A sweeper's chassis hangs between two upright side plates. Design one that serves both sides, 4,000 a year. Positions (y,z) in mm from the floor under the axle, y tailward.

- Wheel: 20 mm axle at (0,100), fitted from below. Its block takes four M6 screws at (±25,99) and (±25,115). Load 450 N.
- Roller-arm pivot: M8 at (70,62).
- Cross plates with 30 mm tabs: underside z 195 at y −320, −255 (8 thick) and −65, 8 (5 thick); z 400 at −300, −160, 155 (3 thick); z 548 at −120, 0, 130 (5 thick).
- Bin rail: 6 mm tab at (114,54.5), falling 2.5° tailward.
- Roller end: passes sideways, y −207 to −98, up to z 226. A 3 × 16 tie bar joins at (−224.5,74).
- Fan outlet: 160 × 95 at (−4,453.5).
- M5 screws pass at (76,205), (76,320), (−355,300).
- M5 studs and screws hold at (−230,470), (−150,505), (20,527), (−80,222), (115,150), (−300,184), (−172,296).
- M12×1 switch at (73,265); 24 mm cable way at (−150,466).

Everything the plate must locate lies in one plane, so a single laser cut in 5 mm S235 sets all of it without press tools. Welding and powder coating follow. The plate is flat, so the same piece serves both sides.

The axle slot is 20.5 mm wide, round at the top and open at the foot, so the wheel drops out downward. The tab slots are 30.4 mm long and 1 mm higher than each plate is thick, which lets the cross plates enter and locate before welding.

A gate open at the bottom, from y −217 to about −90 and up to z 275, lets the roller's end pass. Eleven slots of 10 × 93 mm form the fan's grille and leave 5 mm bars between them.

At 5 mm the plate gives each M5 thread one diameter of length. Two large windows, 90 × 110 and 120 × 120, save about 0.9 kg.

CAD program (CadQuery, mm):

```python
"""Side frame, drawn lying flat: X and Y are the brief's y and z, and the thickness runs along Z."""

import math
import cadquery as cq

BOTH = (1, -1)
BIN_TOP = 392
DOOR_SCREWS = [(-300, 184), (-172, 296)]
FLANK_BOSSES = [(76, 205), (76, 320)]
SHORT_BOSSES = [(-355, 300)]
FLANK_SLEEVES = [(-230, 470), (-150, 505), (20, 527), (-80, 222), (115, 150)]
FRAME_T = 5
PLATE_T = 3
NOSE_T = 8
SHELF_T = 5
FLOOR_Z = 195
TRAY_Z = 400
SHELF_Z = 548
TAB = 30
SHELF_TOP = SHELF_Z + SHELF_T
NOSE_TABS, BATTERY_TABS, TRAY_TABS, SHELF_TABS, SILL_TABS = (-320, -255), (-65, 8), (-300, -160), (-120, 0, 130), (155,)
FRAME_FOOT = 44
RAIL_AT = (-34, 64)
RAIL_T = 6
RAIL_TAB = 148
RAIL_SLOPE = 2.5
SIDE_WAY = (-150, 466)
WHEEL_R = 100
AXLE_D = 20
BLOCK_SCREWS = [(25, -1), (25, 15)]
ARM_PIVOT = (70, 62)
FAN_AT = (0, -4)
FAN_DEPTH = 99
GRILLE_SLOTS, GRILLE_SLOT, GRILLE_PITCH = 11, 10, 15  # in each side frame
PLENUM_Z = 503
BIN_SWITCH = (73, 265)
WAY_D = 24


def contour(points):
    """A closed outline through corners (u, v, radius)."""
    corners = [cq.Vector(u, v) for u, v, _ in points]
    wire = cq.Workplane("XY")
    for k, (_, _, r) in enumerate(points):
        corner = corners[k]
        come = (corner - corners[k - 1]).normalized()
        go = (corners[(k + 1) % len(points)] - corner).normalized()
        turn = math.acos(come.dot(go)) / 2
        start = corner - come * (r * math.tan(turn))
        middle = corner + (go - come).normalized() * (r * (1 / math.cos(turn) - 1))
        end = corner + go * (r * math.tan(turn))
        wire = wire.lineTo(start.x, start.y) if k else wire.moveTo(start.x, start.y)
        wire = wire.threePointArc((middle.x, middle.y), (end.x, end.y))
    return wire.close()


def rounded(width, height, r):
    return cq.Sketch().rect(width, height).vertices().fillet(r)


block_screws = [(s * u, WHEEL_R + v) for u, v in BLOCK_SCREWS for s in BOTH]

half = AXLE_D / 2 + 0.25
# the wheel drops out here, and the flank stays on
axle_slot = [(half, FRAME_FOOT, 4), (half, WHEEL_R + half, half - 0.1), (-half, WHEEL_R + half, half - 0.1), (-half, FRAME_FOOT, 4)]
outline = [(-430, FLOOR_Z, 3), (-430, 270, 20), (-345, 412, 20), (-298, 458, 20), (-185, SHELF_TOP + 7, 20), (185, SHELF_TOP + 7, 10), (185, BIN_TOP - 2, 20), (145, FRAME_FOOT, 8), *axle_slot,
           (-84, FRAME_FOOT, 8), (-96, 275, 15), (-217, 275, 15), (-217, 60, 4), (-246, 60, 8), (-262, 170, 15), (-336, 170, 15), (-350, FLOOR_Z, 10)]
slots = [(NOSE_TABS, FLOOR_Z, NOSE_T), (BATTERY_TABS, FLOOR_Z, FRAME_T), (TRAY_TABS, TRAY_Z, PLATE_T), (SILL_TABS, TRAY_Z, PLATE_T), (SHELF_TABS, SHELF_Z, SHELF_T)]
rail_slot = (
    cq.Workplane("XY")
    .box(TAB + 0.4, RAIL_T + 1, 4 * FRAME_T)
    .translate((RAIL_TAB, -RAIL_T / 2, 0))
    .rotate((0, 0, 0), (0, 0, 1), -RAIL_SLOPE)
    .translate((*RAIL_AT, 0))
)

frame = contour(outline).extrude(FRAME_T).cut(rail_slot)
frame = frame.faces(">Z").workplane(origin=(0, 0, 0))
for ys, z, t in slots:
    frame = frame.pushPoints([(y, z + t / 2) for y in ys]).rect(TAB + 0.4, t + 1).cutThruAll()

frame = (
    frame
    .pushPoints([(-290, 295)]).placeSketch(rounded(90, 110, 20)).cutThruAll()
    .pushPoints([(0, 295)]).placeSketch(rounded(120, 120, 20)).cutThruAll()
    # the fan's air leaves through this grille, and goes down into the wheel arch
    .pushPoints([(FAN_AT[1] + (k - (GRILLE_SLOTS - 1) / 2) * GRILLE_PITCH, PLENUM_Z - FAN_DEPTH / 2) for k in range(GRILLE_SLOTS)])
    .placeSketch(rounded(GRILLE_SLOT, FAN_DEPTH - 6, 2)).cutThruAll()
    .pushPoints(FLANK_BOSSES + SHORT_BOSSES).hole(5.5)
    .pushPoints(FLANK_SLEEVES + DOOR_SCREWS).hole(5)
    .pushPoints([BIN_SWITCH]).hole(12)
    .pushPoints(block_screws).hole(6.6)
    .pushPoints([ARM_PIVOT]).hole(8.4)
    .pushPoints([SIDE_WAY]).hole(WAY_D)
)

result = frame
```
